A camera head floats on wire rope springs between two plates. Four posts must catch it when it rocks too far, up or down, and keep it on the dolly if a spring breaks.

Heights are from the deck. The lower plate lies on the deck, is 6 mm thick and has a 16 mm hole at each post, over an M6 thread in the deck. The upper plate carries a soft bush on the same line, 20 mm across with a 13 mm bore. Its end faces are at 48.5 and 57.5 mm. A countersunk washer, 20 mm across and 3.5 thick, goes on top of the post.

At rest we want 1 mm free above and below the bush, and 1 to 1.5 mm round it. At full acceleration a post sees up to 1.1 kN either way. Yearly need: 48, for outdoor use.

One long M6 screw through the washer and a hollow post can catch the head both ways, so I make a stepped sleeve with a 6.6 mm bore.

The 20 mm body stands on the lower plate and ends in a shoulder at 47.5 mm, 1 mm under the bush. A 10.5 mm pin runs on through the bush, with 1.25 mm free all round, and ends at 58.5 mm. There it holds the washer 1 mm above the bush. At the foot, a 15.4 mm spigot drops into the plate's hole but stops 1 mm short of the deck, so the screw clamps the plate as well.

The pin is the weak section, with 52 mm² round the bore. A screw preload of 5 kN puts 95 MPa on it, which 7075-T6 carries easily. All diameters share one axis, so the post is turned and drilled from bar, then anodised.

CAD program (CadQuery, mm):

```python
"""Snubber post."""

import cadquery as cq

ISO_T = 6
ISO_H = 44
SNUBBER_D = 20
SNUBBER_HOLE = 16
SNUBBER_PAD = 1.5
SNUBBER_GAP = 1
SNUBBER_TOP = 2 * ISO_T + ISO_H + SNUBBER_PAD + SNUBBER_GAP


def make_snubber_post():
    """The top plate floats between its shoulder and its washer, which also keep the head on the deck."""
    foot, r, shoulder = SNUBBER_HOLE / 2 - 0.3, SNUBBER_D / 2, ISO_T + ISO_H - SNUBBER_PAD - SNUBBER_GAP
    lead = 0.45
    spigot = cq.Workplane("XY", origin=(0, 0, 1)).circle(foot).extrude(ISO_T - 1).faces("<Z").chamfer(lead)
    body = cq.Workplane("XY", origin=(0, 0, ISO_T)).circle(r).extrude(shoulder - ISO_T).faces("<Z or >Z").chamfer(lead)
    neck = cq.Workplane("XY", origin=(0, 0, shoulder)).circle(5.25).extrude(SNUBBER_TOP - shoulder).faces(">Z").chamfer(lead)
    return body.union(spigot).union(neck).faces(">Z").workplane(origin=(0, 0, SNUBBER_TOP)).hole(2 * 3.3)


result = make_snubber_post()
```
